A roller brush, 48 mm across and 330 long, throws litter forward in a cleaning robot, and needs a housing over it. Heights are from the floor; other distances are from the roller's axis. The housing ends at two plates, 334 apart. Each is held at three points: 27 back at height 49.5, and 28 and 68 forward at height 92.5. The right one has M4 screws there; the left one has a 3.8 mm peg at the first and M4 thumb screws at the others. A second roller, as thick, turns 58 behind the first. A litter tray, reaching from 26 to 70 forward and from 27 to 84 high, slides in endways. A lift carrier lies on top at height 54, with 4.5 mm holes 27 back and 40 each side of the middle. Two replaceable 2 mm rubber lips close the housing to the floor, from 30 back at height 6 and 31 forward at height 21. A 22 mm suction pipe enters from above, near the middle. Water from a 6 mm hose, arriving 75 left of the middle, must wet the roller evenly. The roller presses on the floor with up to 60 N. Detergent and grit are constant. 4,000 a year.

Nearly everything here runs the full length of the roller, so one extruded section can do it all. I use 6063 aluminium with 2.5 mm walls, sawn to 334 mm and anodised against detergent.

The section has a bay whose floor carries the tray at height 27. Behind the roller a ramp turns the litter upward, and a roof 12 mm above the bristles leads it forward into the bay. Two T-slots hold the lips, which slide in from the end and can be changed without tools.

Water runs in a channel inside a thick part of the roof, 18 mm ahead of the axis. Seven 1.5 mm holes, 50 mm apart, drip onto the roller. Together they have 12 mm² against the channel's 22 mm², which helps them share the flow. The channel is an octagon as extruded; its ends are drilled round, 6 mm, to take plugs. Drilling adds the drip holes, the feed, the suction hole and the screw holes.

CAD program (CadQuery, mm):

```python
"""Main hood. z = 0 is the floor, x = 0 the middle and +x the left; forward is -y, and the roller's axis is at y = -70. The second hood (k = 1) is not built here."""

import math
import cadquery as cq

SIDES = (1, -1)
ROLLER_L = 330
HOOD_Z = 54
HOOD_WALL = 2.5
TRAY_ROOF = 87
THROW_ROOF, THROW_RAMP = 62.5, ((-41, 37), (-56, 60))  # the main roller carries the litter up the ramp and throws it forward under the roof, into the tray
HOOD_HALF = ROLLER_L / 2 + 2
HOOD_Y = (-143, -93, -38.5)  # nose, step, between the rollers
HOOD_SCREWS = [(-43, 49.5), (-138, 92.5), (-98, 92.5)]  # an idler plate has a peg at the first and thumb screws at the others
LIP_SLOT = (4.2, 2.6)
LIP_NECK = 2.3
LIP_WALL = 1.7
SCOOP_AT = (HOOD_Y[2] - HOOD_WALL / 2, 6)
APRON_AT = (-101, 21)
GALLERY, GALLERY_D, DRIP_PITCH, FEED_X, FEED_Z = (-88, 65), 5.2, 50, 75, 73  # the pump is pulsed, so that all holes drip alike
GALLERY_SEAT, GALLERY_SEAT_L = 6, 12  # drilled round at each end for a plug
TRAY_Z = (27, 84)
DUCT_AT = (-10, -66.5)
DUCT_D = 22
CARRIER_SCREWS = [(-40, -43), (40, -43)]


def both(half):
    """A symmetric outline from its +x half."""
    return half + [(-x, y) for x, y in half[::-1]]


def octagon(middle, flats):
    r = flats / 2 / math.cos(math.pi / 8)
    return [(round(middle[0] + r * math.cos(a), 2), round(middle[1] + r * math.sin(a), 2)) for a in (math.pi / 8 + k * math.pi / 4 for k in range(8))]


def lip_foot(at):
    """Round a T-slot that opens downward, from its rear side to its front."""
    (y, z), (wide, high), neck, t = at, LIP_SLOT, LIP_NECK / 2, LIP_WALL
    half = [(wide / 2 + t, high + 2 * t), (wide / 2 + t, 0), (neck, 0), (neck, t), (wide / 2, t), (wide / 2, t + high)]
    return [(round(y + u, 2), round(z + v, 2)) for u, v in both(half)]


def hood_section():
    """The extruded section of the main hood, in y and z."""
    (nose, step, mid), t, top = HOOD_Y, HOOD_WALL, HOOD_Z
    roof, floor, scoop, apron = TRAY_ROOF, TRAY_Z[0], lip_foot(SCOOP_AT), lip_foot(APRON_AT)
    outside = [(nose, floor - t), (nose, roof + 10), (nose + 10, roof + 10), (nose + 11, roof), (step - 11, roof), (step - 10, roof + 10), (step, roof + 10), (step, FEED_Z), (step + 9.5, FEED_Z), (step + 11, FEED_Z - 3),
               (step + 11, THROW_ROOF), (THROW_RAMP[1][0] + 1.4, THROW_ROOF), (mid - 10.5, top), (mid, top), (mid, scoop[0][1])]
    inside = [(mid - t, scoop[0][1] + 3), *THROW_RAMP, (step - t, THROW_ROOF - t), (step - t, roof - t), (nose + t, roof - t), (nose + t, floor)]
    return outside + scoop + inside + apron[:-1] + [(apron[-1][0], floor - t)]


def drip_holes():
    return [(DRIP_PITCH * k, GALLERY[0]) for k in range(-3, 4)]


hood = cq.Workplane("YZ").polyline(hood_section()).close().extrude(HOOD_HALF, both=True)
hood = hood.cut(cq.Workplane("XY", origin=(0, 0, HOOD_Z)).pushPoints(CARRIER_SCREWS).circle(4 / 2).extrude(-10))
hood = hood.cut(cq.Workplane("YZ").polyline(octagon(GALLERY, GALLERY_D)).close().extrude(HOOD_HALF, both=True))  # water gallery

for s in SIDES:
    end = cq.Workplane("YZ", origin=(s * HOOD_HALF, 0, 0))
    hood = hood.cut(end.pushPoints(HOOD_SCREWS).circle(4 / 2).extrude(-s * 12))
    hood = hood.cut(end.pushPoints([GALLERY]).circle(GALLERY_SEAT / 2).extrude(-s * GALLERY_SEAT_L))

gallery = cq.Workplane("XY", origin=(0, 0, GALLERY[1]))
hood = hood.cut(gallery.pushPoints(drip_holes()).circle(1.5 / 2).extrude(-6))
hood = hood.cut(gallery.pushPoints([(FEED_X, GALLERY[0])]).circle(5 / 2).extrude(10))
hood = hood.cut(cq.Workplane("XY", origin=(*DUCT_AT, THROW_ROOF)).circle(DUCT_D / 2).extrude(-2 * HOOD_WALL))

result = hood
```
